- Three of these fixed axles go into each gear motor, 1,500,000 a year. Each carries one loose plastic gear, some of them glass-filled, at up to 288 rpm.
- Datum: the cover's inner face.
- Cover: 0.8 mm steel with a 2.1 mm hole, lowered over all the pins at once.
- Pole plate: 1 mm steel with a reamed 2 mm hole, its near face at 7.5 mm. The pin must stand firmly in it before the gears are loaded, and must keep plate and cover 7.5 mm apart.
- A coil bobbin lies 0.2 mm beyond the plate's far face.
- Gear: 2.6 mm bore, 7.2 mm long.
- Worst load, estimated for a blocked output shaft: tooth forces of 27 N at 2.3 mm and 13 N at 5.9 mm, taken as acting the same way.
- Pins are loaded by hand at a bench. Greased once, no service, up to 100 °C.

Besides carrying a gear, this pin is a spacer, so it has a shoulder at each end, 7.5 mm apart. Between them it is 2.5 mm across, which gives the gear 0.1 mm of play.

The ends are 2.03 mm: 0.03 mm tight in the plate, 0.07 mm loose in the cover. Each is 1 mm long with a 0.2 mm lead. In the plate it ends flush, clear of the bobbin; in the cover the lead stands outside and the full diameter fills the hole. Both ends are alike, so the pin can't be loaded the wrong way round.

Until the tip touches the cover, the neck at the plate takes the whole moment: (27 × 5.2 + 13 × 1.6)/0.82 = about 200 MPa, which hardened steel carries easily.

Glass fibres would wear a soft pin, so it is case-hardened 16MnCr5, then ground. At 1.5 million a year, cold heading forms both reduced ends with little waste.

The part in OpenSCAD (millimetres):

```openscad
// Gear pin.

$fn = 96;

PLATE_T = 1;
PIN_D = 2;
PIN_LEAD = 0.2;
GEAR_ROOM = 7.5;
AXLE_D = 2.5;
PIN_TIGHT = 0.03;  // both ends are this much larger than the plate's hole

// (radius, height); both ends are alike, and z = 0 is the lower shoulder.
module gear_pin_profile() {
    end = (PIN_D + PIN_TIGHT) / 2;
    axle = AXLE_D / 2;
    half = [
        [0, -PLATE_T],
        [end - PIN_LEAD, -PLATE_T],
        [end, PIN_LEAD - PLATE_T],
        [end, 0],
        [axle, 0]
    ];
    polygon(concat(
        half,
        [for (i = [len(half) - 1 : -1 : 0]) [half[i][0], GEAR_ROOM - half[i][1]]]
    ));
}

rotate_extrude() gear_pin_profile();
```
